In the hand-turned wrist of a prosthesis, an anodised aluminium ring must turn smoothly on an anodised aluminium base through ±155°, and this piece keeps the two apart. Measured up from the base's flange, the base has a spigot of 27.96 mm; the ring's inner flange has a 30 mm bore from 1.0 to 4.0 mm, a washer rubs on top of it at 4.0 mm, and below it the ring is open to 36 mm. A spring presses the ring down with 510 N, or 690 N at the stiffest setting, the friction must stay even with grease and some sweat, and 1,500 pieces are needed a year.

The bush has two jobs: to centre the ring, and to carry the spring's thrust as a rubbing face. I turn it from acetal, which slides evenly on anodised aluminium and doesn't corrode. Bore, journal and thrust face are cut in one chucking, so they run true to each other.

The flange is 35 mm across and 1 mm thick, which fills the gap under the ring. Outside the ring's chamfer it bears on about 227 mm², so 690 N presses with 3 MPa.

The sleeve is 29.88 mm outside and 28 inside, a wall of 0.94 mm. That leaves 0.12 mm of play in the ring and 0.04 on the spigot. It ends at 3.7 mm, 0.3 below the washer, so the spring's force goes through the ring's flange and never through the sleeve. The bore and the sleeve's top edge are chamfered to start the fit.

The part in build123d (millimetres):

```python
"""Wrist bush."""

from build123d import *

RING_SEAT = 30
RING_LEDGE = (-9.5, -6.5)
BASE_Z = (-12.5, -10.5)
SPIGOT_D = 28
WASHER_D, WASHER_T = 35, 1


def polygon(points):
    return Face(Wire.make_polygon(points))


def half_section(points):
    """A turned piece's half section from (diameter, z)."""
    return polygon([(d / 2, 0, z) for d, z in points])


def wrist_bush_section():
    high, outside = RING_LEDGE[1] - 0.3 - BASE_Z[1], RING_SEAT - 0.12
    return [(SPIGOT_D + 1, 0), (WASHER_D, 0), (WASHER_D, WASHER_T), (outside, WASHER_T), (outside, high - 0.3), (outside - 0.6, high), (SPIGOT_D, high), (SPIGOT_D, 0.5)]


with BuildPart() as bush:
    revolve(half_section(wrist_bush_section()), Axis.Z)

result = bush.part
```
